A floor robot of 3 N weight drags this piece over dry wood and tile to collect dust and hair. The user throws it away when it is dirty.

- Held under a round body of Ø180 mm by nine hook-tape pads of 23 × 12 mm, 0.8 mm above the floor in use.
- It should press on the floor with about 0.5 N in all, because the tyres need the rest of the weight.
- From the body's centre, front at −y: a turret of Ø36 mm swivels in a Ø40 mm opening at (0, −45). Two wheels, Ø18 × 7 mm, run in wells 13.5 × 23 mm at (±53, 47), rolling along y.
- It must not stand out more than 5 mm beyond the body.
- Fitted and removed by hand in seconds.
- 50,000 a year for the first fitting.

The gap and the force together choose the fabric. A lofty polyester nonwoven, 1 mm thick and 35 g/m², is squeezed by 0.2 mm under the pads and acts as its own spring. At about 0.2 kPa over 9 × 23 × 12 mm it presses with 0.5 N. The exact figure depends on the fleece and has to be tested. Its loose fibres also cling to the hooks, so it needs no fastener.

A disc of 185 mm reaches 2.5 mm past the body, toward the skirting board. The turret's hole is 44 mm, 2 mm clear of the opening all round, so no edge hangs where the tyres could catch it. The wheel slots are 12 × 24 mm and leave 2.5 mm on each side of the tread.

Outline and openings are cut in one stroke with a steel-rule die.

CAD program (build123d, mm):

```python
"""Sheet."""

from build123d import *

SHEET_D, SHEET_T, SHEET_HOLE, SHEET_SLOT = 185, 1, 44, (12, 24)
IDLER_X, IDLER_Y = 53, 47
TURRET_Y = -45
IDLERS = [(side * IDLER_X, IDLER_Y) for side in (-1, 1)]
CUT = Mode.SUBTRACT

with BuildPart() as sheet:
    with BuildSketch():
        Circle(SHEET_D / 2)
        with Locations((0, TURRET_Y)):
            Circle(SHEET_HOLE / 2, mode=CUT)
        with Locations(*IDLERS):
            RectangleRounded(*SHEET_SLOT, 1, mode=CUT)
    extrude(amount=SHEET_T)

result = sheet.part
```
